60,000 flexible ducts a year are needed to carry dust and air from a moving brush housing to a fixed wall in a floor cleaner.

Datum: the end of the housing's spigot, on the centre of its 56 × 12 mm opening; distances run to the rear.
- Spigot: outside 59.2 × 15.2 mm, corner radius 4.6 mm, 4.2 mm long, with a bead 0.9 mm high at its end. The duct must grip it.
- Wall: its near face is at 10.7 mm. Its window is 61.6 × 17.6 mm, with a recess of 64.8 × 20.8 mm on the far side, whose floor is at 12.7 mm. A foam seal later covers the recess.
- The spigot moves up by 9 mm and 2 mm away from the wall, and down by 2 mm. The duct must hardly resist, since the housing rests by its own weight.
- Inside, up to 2,700 Pa below the outside; dust and grit.
- The roof is 17.5 mm above the centre.

The gap is under 11 mm and the movement almost as large, so a plain sleeve would have to stretch. A bellows can unroll. Silicone stays soft, and it stretches enough to be stripped off the core round which it is pressed.

Between cuff and neck lie 9.5 mm, with two folds that stand out by 3.4 and 5 mm. Their flanks add up to 2 × 4.15 + 2 × 5.54 = 19 mm. At the top of the movement the way is √(11.5² + 9²) = 15 mm, so the folds never pull tight. The flanks are only about 0.55 to 0.75 mm thick, so that the housing can still sink by its own weight. Whether they hold their shape at full suction is to be tested.

The cuff is 0.3 mm smaller than the spigot on each side and has a lip that grips behind the bead. At the other end a flange 0.6 mm thick is drawn through the window and buttons into the recess.

The cuff needs a higher roof. It stands 2 mm off the spigot, so at the top of the movement it reaches 7.6 + 2 + 9 = 18.6 mm above the centre, and the roof is at 17.5 mm: the housing stops about 1.1 mm short. A thinner cuff is no cure, for the bead alone reaches 17.5 mm. So the roof's designer is asked to raise the roof by 1.5 mm, to 19 mm, over a width of 66 mm and from the datum to 9 mm ahead of it. Its upper face rises as much, so that the roof stays as thick. That leaves 19 − 18.6 = 0.4 mm above the cuff, and the duct keeps its shape.

The model, in CadQuery:

```python
"""Dirt duct. A bellows along x, stretched at the bench over the bead of the spigot on the brush housing (the deck). Its flange is drawn through the wall's window from the far side and buttoned into the recess, where the foam seal covers it.
The origin is on the floor under the cleaner's middle, with x forward and z up: the brief's datum lies at (-17, 0, 32.5), and its distances run along -x."""

import cadquery as cq

TUNNEL = (-27.7, 42.5, -96.5, 103)  # room in which the brush housing moves: x0, x1, y0, y1
ROLLER_X = 10
DECK_R = 20.5
MOUTH_W, MOUTH_H, MOUTH_Z, SPIGOT_T, SPIGOT_X, BEAD_L, BEAD_H = 56, 12, 32.5, 1.6, -17, 1.6, 0.9
DUCT_T, DUCT_END, DUCT_FOLDS, DUCT_FLANGE = 1.2, -30.3, (3.4, 5), 4.3  # the folds unroll to 19, and the deck's float takes 15


def mouth_plan(grow=0):
    return cq.Sketch().rect(MOUTH_W + 2 * grow, MOUTH_H + 2 * grow).vertices().fillet(3 + grow).reset()


DECK_OUT = DECK_R + 2.3


def duct_body(through):
    """The duct's inside (through = 0), its outside (1), or a face between. Each station: x, and how far inside and outside stand off the spigot."""
    bead, cuff, neck, t = SPIGOT_X + BEAD_L, SPIGOT_X - 0.6, TUNNEL[0] + 0.6, DUCT_T + 0.1
    stations = [(ROLLER_X - DECK_OUT - 0.3, -0.3, 1.8), (bead + 0.15, -0.3, 2), (bead + 0.05, BEAD_H - 0.2, 2), (bead - 0.6, BEAD_H - 0.2, 2)]  # the cuff's lip grips behind the bead
    stations += [(cuff + (neck - cuff) * k / 4, swell, swell + t) for k, swell in enumerate((0, DUCT_FOLDS[0], 0, DUCT_FOLDS[1], 0))] + [(DUCT_END, 0.1, t)]
    sections = [
        mouth_plan(SPIGOT_T + inside + through * (outside - inside)).moved(cq.Location((0, 0, x)))
        for x, inside, outside in stations
    ]
    return cq.Workplane("YZ", origin=(0, 0, MOUTH_Z)).placeSketch(*sections).loft(ruled=True)


flange = (
    cq.Workplane("YZ", origin=(DUCT_END, 0, MOUTH_Z))
    .placeSketch(mouth_plan(DUCT_FLANGE))
    .extrude(DUCT_T / 2)
)

result = duct_body(1).union(flange).cut(duct_body(0))
```
